- Last gear of a toy's lift gearbox. It drives an output shaft and must skip when the lift is blocked.
- Datum: the face of the output's flange; z away from it, on the output's axis.
- Output: six dogs 0.6 mm high with 30 degree flanks, between radii 3.2 and 5.2; a central bore of 3.1 mm, 5.3 mm deep.
- Driving pinion: 10 teeth, module 0.5, 9.5 mm away, z 0 to 4.1; reduction 2.8. A 14.6 mm wheel on the same pin fills z 4.1 to 5.6.
- Case: guide bore from z 12.5, 3.9 mm at its mouth and slightly tapered, closed at z 26.
- Spring: 3.4 mm outside, 0.6 mm wire, 10.8 mm free, 6.7 N/mm, against the bore's end.
- Must carry 0.042 N m and skip below 0.08.
- Greased and enclosed; 30,000 a year.

A 2.8 reduction from 10 teeth gives 28 teeth. I let this gear slide and leave the output fixed endwise, so the gear alone rides up the dogs. Its teeth are 3.3 mm wide: raised by 0.6 mm they end at z 3.9, still on the pinion and clear of the wheel above it.

That wheel comes within 2.2 mm of this axis, so the stem can only be 3.9 mm thick. It runs up into the guide bore and ends at z 17.5. That squeezes the spring to 8.5 mm, for 15 N. The dogs then hold 15.4 N x 4.2 mm x tan 37° = 0.049 N m, taking 7 degrees of friction; rubbing at the teeth adds some. At the top of the dogs the spring gives 19 N, and the gear skips at about 0.07 N m.

A 3 mm pilot keeps the lower end centred. It's moulded in acetal, which slides well on itself when greased. The back is hollowed so that the thick middle doesn't sink.

The part in CadQuery (millimetres):

```python
"""Clutch gear. At a stop it alone rides up the output's dogs, against the spring on its stem. The face of the output's flange, z 0 in the brief, lies at z 2 here."""

import math
import cadquery as cq

RIB_DRAFT = 0.6
MODULE = 0.5
WHEEL_TEETH = 28
SHIFT = 0.3
BACKLASH = 0.1
WHEEL_FACE = 2
DOGS = 6
DOG_H = 0.6
DOG_TIP = 0.6
DOG_FLANK = 30
AXLE_JOURNAL = 3.9
AXLE_GEAR_CORE = 9.4
CLUTCH_Z = (2, 5.3)
CLUTCH_DOGS = (3.2, 5.2)
CLUTCH_PILOT = 3
CLUTCH_PILOT_L = 5
CLUTCH_WIRE = 0.6
CLUTCH_SPRING_D = 3.4
CLUTCH_SEAT = 19.5
CLUTCH_SPIGOT = 2.5


def tan(degrees):
    return math.tan(math.radians(degrees))


def polar(r, degrees):
    return r * math.cos(math.radians(degrees)), r * math.sin(math.radians(degrees))


def boss(z0, z1, d, draft=RIB_DRAFT):
    """Round boss of diameter d at z0, which narrows toward z1."""
    h = abs(z1 - z0)
    cone = cq.Solid.makeCone(d / 2, d / 2 - h * tan(draft), h, cq.Vector(0, 0, z0), cq.Vector(0, 0, z1 - z0))
    return cq.Workplane(obj=cone)


def gear(count, z0, z1, module=MODULE, backlash=BACKLASH):
    """Involute teeth of 20 degrees, the first on +x; pinions are shifted out and wheels in."""
    shift = SHIFT if count < 17 else -SHIFT
    pitch, pressure = module * count / 2, math.radians(20)
    base, root, tip = pitch * math.cos(pressure), pitch + module * (shift - 1.25), pitch + module * (shift + 0.9)

    def half(r):
        roll = math.acos(min(base / r, 1))
        return math.degrees((math.pi / 2 + 2 * shift * math.tan(pressure) - backlash / 2 / module) / count + math.tan(pressure) - pressure - math.tan(roll) + roll)

    start = max(base, root)
    middle, step = (start + tip) / 2, 360 / count
    sketch = cq.Workplane("XY", origin=(0, 0, z0)).moveTo(*polar(root, -half(start)))
    for k in range(count):
        a = k * step
        if k:
            sketch = sketch.lineTo(*polar(root, a - half(start)))
        if start > root:
            sketch = sketch.lineTo(*polar(start, a - half(start)))
        sketch = (
            sketch.threePointArc(polar(middle, a - half(middle)), polar(tip, a - half(tip)))
            .lineTo(*polar(tip, a + half(tip)))
            .threePointArc(polar(middle, a + half(middle)), polar(start, a + half(start)))
        )
        if start > root:
            sketch = sketch.lineTo(*polar(root, a + half(start)))
    return sketch.close().extrude(z1 - z0)


def dog(radii, floor, play=0):
    """One of a clutch's face teeth, which stand on a flange and enter the gear above it."""
    root, tip, top = DOG_TIP / 2 + DOG_H / tan(DOG_FLANK) + play, DOG_TIP / 2 + play / 2, floor + DOG_H + play
    return (
        cq.Workplane("YZ")
        .workplane(offset=radii[0] - 4 * play)
        .polyline([(-root, floor), (root, floor), (tip, top), (-tip, top)])
        .close()
        .extrude(radii[1] - radii[0] + 8 * play)
    )


low, top = CLUTCH_Z
part = gear(WHEEL_TEETH, low, top)

pocket = dog(CLUTCH_DOGS, low, 0.03)
for i in range(DOGS):
    part = part.cut(pocket.rotate((0, 0, 0), (0, 0, 1), i * 360 / DOGS))

result = (
    part.union(boss(low, low - CLUTCH_PILOT_L, CLUTCH_PILOT))
    .cut(boss(top, low + WHEEL_FACE, AXLE_GEAR_CORE))
    .union(boss(low + WHEEL_FACE, CLUTCH_SEAT, AXLE_JOURNAL))
    .union(boss(CLUTCH_SEAT, CLUTCH_SEAT + CLUTCH_SPIGOT, CLUTCH_SPRING_D - 2 * CLUTCH_WIRE - 0.1))
)
```
